A toy robot for children from three keeps its three AAA cells in its back, and this door closes the bay. Heights are from the lower edge of the door's seat, x from its middle, in mm.

- Seat: 37.6 wide, 66.7 high, corner radius 2, sunk 1.5. Its floor is 1.4 thick.
- Two windows in that floor, 8.6 wide, at x ±9 and heights 0.15 to 5.65, are free for holding the lower end.
- Screw at x 0, height 62.7: thread 2.6, head 4.9, neck 1.9 x 2.6 long. A clip of 4.5 x 0.5 on the neck must keep the screw with the door. A well in the seat's floor, 5.3 wide and 1.1 deep, takes the clip.
- Cells: diameter 10.5 at most, axes upright at x 0 and ±10.7, 5.5 below the seat's floor. The bay is 51 long and 32.4 wide, with its middle at height 33.
- The door holds the cells in when the toy falls, and a child can't open it.
- 200,000 a year.

One screw at the top is enough if the lower end hooks in. I mould the door in ABS, 1.5 mm thick, so that it lies flush in its seat. Two tabs, 8 mm wide, pass through the windows and turn down behind the seat's floor. They reach 3 mm behind the windows' lower edge, with 0.25 mm of play. The door tilts in and swings shut.

A flat plate this long would bow when the cells press on it. Four ribs, 47 mm long and 1.1 mm thick, stiffen it. They go where round cells leave room: two of 2.9 mm between the cells, and two of 2.2 mm at x ±15.5, beyond the outer cells' axes.

The screw hole is 2.9 mm, so the 2.6 mm thread passes and the 4.5 mm clip doesn't. Door and clip take 2.0 mm of the 2.6 mm neck, so the screw turns freely. Four ridges, 0.5 mm high, give a thumb some grip below the screw.

The model, in CadQuery:

```python
"""Cell door. Lies in x and z, with its outside toward +y; its tabs hook under the edge of the seat.

The seat's lower edge is at z = 41.3, and its floor at y = 20.9.
"""

import cadquery as cq

DRAFT = 0.7
THIN_WALL = 1.4
CELL_PITCH = 10.7
BAY_Z = 74.3
PACK_Y = 22.4
DOOR_W = 37.2
DOOR_Z = (41.6, 107.8)
DOOR_T = 1.5
DOOR_SCREW_Z = 104
DOOR_Y = PACK_Y - DOOR_T
TAB_X = 9
TAB_W = 8
TAB_Y = DOOR_Y - THIN_WALL - 0.25
TAB_T = 1.5
TAB_HOOK = 3.2
DOOR_RIBS, DOOR_RIB_T, DOOR_RIB_L = [(CELL_PITCH / 2, 2.9), (15.5, 2.2)], 1.1, 47
DOOR_CLEAR_R = 1.45
GRIP_Z, GRIP_PITCH, GRIP_RIDGES, GRIP_W, GRIP_H = 96.3, 2.4, 4, 12, 0.5

edge = DOOR_Z[0]
tab = [(DOOR_Y, edge), (TAB_Y, edge), (TAB_Y, edge - TAB_HOOK), (TAB_Y - 0.9, edge - TAB_HOOK),
       (TAB_Y - TAB_T, edge - TAB_HOOK + 1), (TAB_Y - TAB_T, edge + TAB_T), (DOOR_Y, edge + TAB_T + 0.3)]

panel = cq.Sketch().rect(DOOR_Z[1] - DOOR_Z[0], DOOR_W).vertices().fillet(1.8).reset()
door = (
    cq.Workplane("ZX", origin=(0, DOOR_Y, sum(DOOR_Z) / 2))
    .placeSketch(panel)
    .extrude(DOOR_T, taper=DRAFT)
)

for hand in (-1, 1):
    door = door.union(
        cq.Workplane("YZ", origin=(hand * TAB_X, 0, 0)).polyline(tab).close().extrude(TAB_W / 2, both=True)
    )

ridge = cq.Sketch().rect(1, GRIP_W).vertices().fillet(0.45).reset()
for k in range(GRIP_RIDGES):
    door = door.union(
        cq.Workplane("ZX", origin=(0, PACK_Y, GRIP_Z - GRIP_PITCH * k)).placeSketch(ridge).extrude(GRIP_H)
    )

for x, height in DOOR_RIBS:
    for hand in (-1, 1):
        door = door.union(
            cq.Workplane("XZ", origin=(hand * x, DOOR_Y, BAY_Z))
            .rect(DOOR_RIB_T, DOOR_RIB_L)
            .extrude(height, taper=DRAFT)
        )

door = door.cut(cq.Workplane("ZX", origin=(0, DOOR_Y, DOOR_SCREW_Z)).circle(DOOR_CLEAR_R).extrude(DOOR_T))

result = door
```
